- Lines a cut-out at the top of a robot's front body skin, under its chin. A depth camera looks out of it, and two microphones listen there.
- Datum: the middle of the cut-out's bottom edge, in the skin's rear plane.
- The cut-out is 184 mm wide, with corners of radius 10, and open at the top, 24 mm up. The curved skin in front of it is about 10 to 25 mm ahead, supplied as data.
- The camera is 90 mm wide and already stands on the robot when skin and lining go on from the front. Its lowest point is 5.2 mm up.
- The camera's bracket, 60 mm wide and 2 mm thick, rises past the datum and leans forward 30 degrees.
- Microphones in rubber boots for 10 mm holes: 66 mm either side, 13 mm up, facing forward.
- No load but handling.
- One per robot, 100 a year; clean indoor air.

The lining follows a curved skin in front and a straight cut-out behind, and it must let a camera pass through its back. PA12 printed from powder makes that in one piece without a tool, and paint makes it black.

It is a shallow tray, open to the front and top. The floor is 3 mm thick and the sides 4.1, enough to glue to the skin's edge. It is 0.4 mm smaller than the cut-out at each side, for glue and for the spread of the routed edge.

The back wall is 3.6 mm thick and open in the middle over 92 mm, so the camera passes with 1 mm at each side. A 62 mm notch through the floor's rear edge clears the bracket. The wall that remains at both ends holds the microphones in 10.2 mm holes, about 15 mm from the opening.

The floor is thinner than the sides for the camera's sake, and the opening in the back wall reaches down to its top. While the skin goes on, the camera's lowest point passes 2.1 mm above the floor, or 1.7 mm if the elastic glue below is 0.5 mm thick. A 4.4 mm floor would leave only 0.7 mm, or 0.3 mm over the thicker glue, and the play of the skin and the spread of the print can use that up.

The model, in CadQuery:

```python
"""Throat. The dark recess between the shoulders, open in the middle for the depth camera and its bracket.

The origin is the robot's, on the floor under its drive axle, with z up and the front toward -y. The brief's datum lies at (0, -170.2, 1204).
"""

import math
import cadquery as cq

SIDES = (1, -1)
BOND = 0.1  # glue line; under trim it is 0.5 of elastic adhesive or foam tape
BODY = [(262, 131, -378, -14, 2.2, 2.2, 2.6), (325, 131, -372, -14, 2.2, 2.2, 2.6), (405, 128, -333, -14, 2.3, 2.3, 2.6), (500, 126, -319, -14, 2.3, 2.3, 2.6),
        (640, 126, -318, -14, 2.4, 2.4, 2.6), (755, 132, -323, -14, 2.8, 2.8, 2.6), (830, 146, -337, -14, 4, 4, 2.7), (860, 153, -345, -14, 5.5, 5.5, 2.8),
        (888, 154, -338, -14, 6, 6, 2.8), (1000, 152, -290, -12, 6, 6, 3.2), (1120, 149, -238, -12, 6, 5, 3.5), (1185, 144, -209, -14, 6, 4, 3.5),
        (1228, 130, -192, -32, 6, 3, 3.5), (1228, 105, -184, -56, 6, 3, 3.5)]
SEAM_Y, SEAM_GAP, SEAM_PAST, LEAN = -170, 0.4, 12, 0.047
SCREEN_AT, SCREEN_LEAN = (0, -260, 1050), 23
THROAT_HALF, THROAT_Z, THROAT_WALL, THROAT_ROOM, THROAT_BACK_Y = 92, 1204, 4.5, 0.3, SEAM_Y - 4
THROAT_FLOOR_T = 3  # thinner than the sides, since the depth camera passes close above it while the skin goes on
THROAT_FLOOR_Z = THROAT_Z + BOND + THROAT_FLOOR_T  # the floor's top
MICROPHONE, MICROPHONE_X, MICROPHONE_Z = (10, 8), 66, 1217  # a pair listens through the throat's back wall, in the open air under the chin
DEPTH_CAMERA = (90, 22, 25)
DEPTH_BRACKET_W = 60


def row_at(rows, s):
    """The section at s on the smooth curve that the control rows lead."""
    k = min(int(s), len(rows) - 3)
    t, (a, b, c) = s - k, rows[k:k + 3]
    start = a if k == 0 else [(p + q) / 2 for p, q in zip(a, b)]
    end = c if k == len(rows) - 3 else [(p + q) / 2 for p, q in zip(b, c)]
    return [(1 - t) ** 2 * p + 2 * t * (1 - t) * q + t * t * r for p, q, r in zip(start, b, end)]


def fullness(turn, across, along):
    """A point of the unit outline |x|^across + |y|^along = 1, at turn from +y."""
    x, y, r = math.sin(turn), math.cos(turn), 1.2
    for _ in range(7):
        u, v = abs(r * x) ** across, abs(r * y) ** along
        r -= r * (u + v - 1) / (across * u + along * v)
    return r * x, r * y


def body_point(row, turn):
    """The front half starts a little beyond the seam, and leans in from there for draft."""
    z, half, front, _, across, along, _ = row
    x, y = fullness(turn, across, along)
    start = SEAM_Y + SEAM_PAST
    depth = abs(y * (front - start))
    return cq.Vector((half - LEAN * depth) * x, start - depth, z)


def sections(rows, point, turns, step):
    """Rings of points at even steps that grow shorter where the skin turns."""
    fine = [k / 40 for k in range(40 * (len(rows) - 2) + 1)]
    line = [point(row_at(rows, s), turns[len(turns) // 2]) for s in fine]
    ways = [b - a for a, b in zip(line, line[1:])]
    run = [0]
    for a, b in zip([ways[0], *ways], ways):
        run.append(run[-1] + b.Length / step + math.degrees(a.getAngle(b)) / 16)
    count, rings = round(run[-1]), []
    for i in range(count + 1):
        far = run[-1] * i / count
        k = min(sum(r <= far for r in run), len(run) - 1)
        s = fine[k - 1] + (far - run[k - 1]) / (run[k] - run[k - 1]) / 40
        row = row_at(rows, s)
        rings.append([point(row, turn) for turn in turns])
    return rings


def body_front():
    """The front half of the body."""
    rings = sections(BODY, body_point, [math.pi * (1 + 0.999 * (k / 28 - 0.5)) for k in range(29)], 24)
    wires = [
        cq.Wire.assembleEdges([
            cq.Edge.makeSpline(ring, parameters=list(range(29))),
            cq.Edge.makeLine(ring[-1], ring[0]),
        ])
        for ring in rings
    ]
    return cq.Workplane(obj=cq.Solid.makeLoft(wires))


SCREEN = cq.Plane(
    origin=SCREEN_AT,
    xDir=(1, 0, 0),
    normal=(0, -math.cos(math.radians(SCREEN_LEAN)), math.sin(math.radians(SCREEN_LEAN))),
)


def throat_notch(y, grow=0.0, side_room=0.0, lift=0.0):
    """The notch's rounded block, from y toward the front."""
    return (
        cq.Workplane("XZ", origin=(0, y, THROAT_Z + 30 + lift))
        .rect(2 * (THROAT_HALF + grow - side_room), 60 + 2 * grow)
        .extrude(40)
        .edges("|Y")
        .fillet(10 + grow)
    )


# The block takes the body's skin and the screen's flat
throat = (
    throat_notch(SEAM_Y - SEAM_GAP, -BOND, THROAT_ROOM)
    .intersect(body_front())
    .cut(cq.Workplane(SCREEN).rect(600, 600).extrude(100))
)

# The recess
throat = throat.cut(throat_notch(THROAT_BACK_Y, -THROAT_WALL, lift=THROAT_FLOOR_Z - THROAT_Z - THROAT_WALL))

# Openings for the depth camera and its bracket
opening = cq.Workplane("XY", origin=(0, SEAM_Y, THROAT_FLOOR_Z))
throat = (
    throat
    .cut(opening.box(DEPTH_CAMERA[0] + 2, 14, 30, centered=(True, True, False)))
    .cut(opening.box(DEPTH_BRACKET_W + 2, 14, 10))
)

# Microphone holes through the back wall
microphones = (
    cq.Workplane("XZ", origin=(0, THROAT_BACK_Y, 0))
    .pushPoints([(side * MICROPHONE_X, MICROPHONE_Z) for side in SIDES])
    .circle((MICROPHONE[0] + 0.2) / 2)
    .extrude(-THROAT_WALL)
)

result = throat.cut(microphones)
```
